This part ties two swivel castors to the stand of a 950 kg measuring machine. One sits at each side, so 120 a year. Positions are from the machine's middle, x sideways and y fore and aft.

It is welded onto two cross members whose tops are level and 60 wide, centred at y = ±270. Castor axes are at x = 270, y = ±185. Each castor has a 85 × 100 top plate, 6 thick, with M8 holes 60 apart in x and 80 in y, and its wheel trails by 45. On the right side a cradle for the controller sits on top, held by M6 at x = 300 ± 55, y = ±120. The frame's earth wire also needs an M4 point.

The stand's legs begin at x = ±380, and on the left an electrical plate ends at x = −222. On a poor floor two castors may carry everything.

With two castors bearing, one takes 4.7 kN. If its wheel trails inward, the load acts 100 mm inside the near cross member on a 480 mm span. That gives 4.7 × 100 × 380 / 480 = 370 N m.

A plate 150 mm wide and 15 mm thick, less two M8 holes, has a section modulus of about 5,000 mm³. The stress is near 75 MPa, safe in S235. The thickness also gives the M8 screws a full thread without nuts, which nobody could reach under the cradle.

The width runs from x = 225 to 375. It covers the castor's top plate and the cradle's screws, and stays 5 mm off the legs. At 570 mm long, each end lies 45 mm on its cross member for welding.

The outline is laser-cut. The threads are drilled and tapped, and the M4 earth hole sits in the centre. One pattern serves both sides.

The part in CadQuery (millimetres):

```python
"""Castor plate.

The origin is the middle of its underside, which lies at x = 300, y = 0 from the machine's middle.
The left plate is the same, turned half a turn about the machine's upright axis.
"""

import cadquery as cq


def pm(half, middle=0):
    """The two values that lie half to each side of the middle."""
    return (middle - half, middle + half)


def grid(xs, ys):
    """Every point of the given x and y."""
    return [(x, y) for x in xs for y in ys]


CASTOR = dict(x=270, y=185, holes=grid(pm(30), pm(40)))  # set in so far that the wheels swing clear of the feet
CASTOR_PLATE = dict(x=300, w=150, length=570, t=15)
CRADLE_HOLES = grid(pm(55), pm(120))

castor_holes = [
    (CASTOR["x"] - CASTOR_PLATE["x"] + x, middle + y)
    for middle in pm(CASTOR["y"])
    for x, y in CASTOR["holes"]
]

plate = (
    cq.Workplane("XY")
    .box(CASTOR_PLATE["w"], CASTOR_PLATE["length"], CASTOR_PLATE["t"], centered=(True, True, False))
    .edges("|Z")
    .fillet(8)
    .faces(">Z")
    .workplane(origin=(0, 0, CASTOR_PLATE["t"]))
    .pushPoints(castor_holes)
    .hole(8)
    .pushPoints(CRADLE_HOLES)
    .hole(6)
    .pushPoints([(0, 0)])
    .hole(4)  # the frame's earth screw
)

result = plate
```
